Under the shoulder of a palletizing robot a bore of 176 mm must be closed so that 450 cm³ of gear grease stays in. The bore ends in a flat face with eight M5 threads on a 187 mm circle, inside a cast skirt of 200 mm. Above that face, gear wheels sweep a circle of 146 mm down to 7 mm, and a screw head in the middle comes down level with it. Grease is pumped in from below through an M10 x 1 port, but a motor underneath blocks everything up to 50 mm right of the centre. The closure bears no gear load.

A round closure with a spigot and an O-ring is a turned part, here from C45 bar. The 8 mm flange is 198 mm across, so it just enters the 200 mm skirt.

The spigot is 8 mm high and 0.2 mm under the bore. A groove in its middle takes a 2 mm O-ring, which the bore squeezes by a fifth. The spigot reaches 1 mm higher than the lowest wheels, so it is hollowed to 160 mm, 7 mm clear of them all round. The hollow goes 2 mm into the flange, because the screw head comes down level with the seating face.

That leaves a 6 mm floor, enough for six turns of the M10 x 1 grease port. The port sits 68 mm right of the centre, beside the motor, where a grease gun reaches it. Eight M5 screws hold the cover.

CAD program (FreeCAD, mm):

```python
"""Shoulder reducer cover."""

import math
import FreeCAD as App
import Part
from FreeCAD import Vector

CLEARANCE = {3: 3.4, 4: 4.5, 5: 5.5, 6: 6.6, 8: 9, 10: 11, 12: 13.5, 16: 18}
LEAD_IN = 0.8
RING_GROOVE_W = 2.8
RING_GROOVE_DEPTH = 1.6
PILOT = 176
INLET_R = 68
COVER_T, COVER_SPIGOT, COVER_PLAY, COVER_HOLLOW, COVER_SCREWS = 8, 8, 0.2, 2, 8
PLUG_THREAD = 10


def polar(radius, degrees):
    return radius * math.cos(math.radians(degrees)), radius * math.sin(math.radians(degrees))


def circle_of(pcd, count, z):
    return [Vector(*polar(pcd / 2, 360 * k / count), z) for k in range(count)]


def turned(*corners):
    """Revolves the corners (radius, z) about the Z axis."""
    points = [Vector(radius, 0, z) for radius, z in corners]
    profile = Part.Face(Part.makePolygon(points + points[:1]))
    return profile.revolve(Vector(0, 0, 0), Vector(0, 0, 1), 360)


def drilled(places, d, depth):
    return [Part.makeCylinder(d / 2, depth, place) for place in places]


def ring_groove(bore, z):
    """On a spigot, for an O-ring that seals in this bore; the cord is squeezed by a fifth."""
    root, out, half = bore / 2 - RING_GROOVE_DEPTH, bore / 2 + 1, RING_GROOVE_W / 2
    return turned((root, z - half), (out, z - half), (out, z + half), (root, z + half))


cover_d, hollow_d = PILOT + 22, PILOT - 16
cover_holes = circle_of((PILOT + cover_d) / 2, COVER_SCREWS, -COVER_T)
inlet = circle_of(2 * INLET_R, 1, -COVER_T)  # beside the lift motor, so that a grease gun reaches it

r, spigot, hollow, c = cover_d / 2, (PILOT - COVER_PLAY) / 2, hollow_d / 2, LEAD_IN
cover = turned((0, -COVER_T), (r - c, -COVER_T), (r, c - COVER_T), (r, 0), (spigot, 0),
               (spigot, COVER_SPIGOT - c), (spigot - c, COVER_SPIGOT), (hollow, COVER_SPIGOT), (hollow, -COVER_HOLLOW), (0, -COVER_HOLLOW))
cover = cover.cut(ring_groove(PILOT, COVER_SPIGOT / 2))
cover = cover.cut(drilled(cover_holes, CLEARANCE[5], COVER_T))
cover = cover.cut(drilled(inlet, PLUG_THREAD, COVER_T))

result = cover.removeSplitter()
Part.show(result)
```
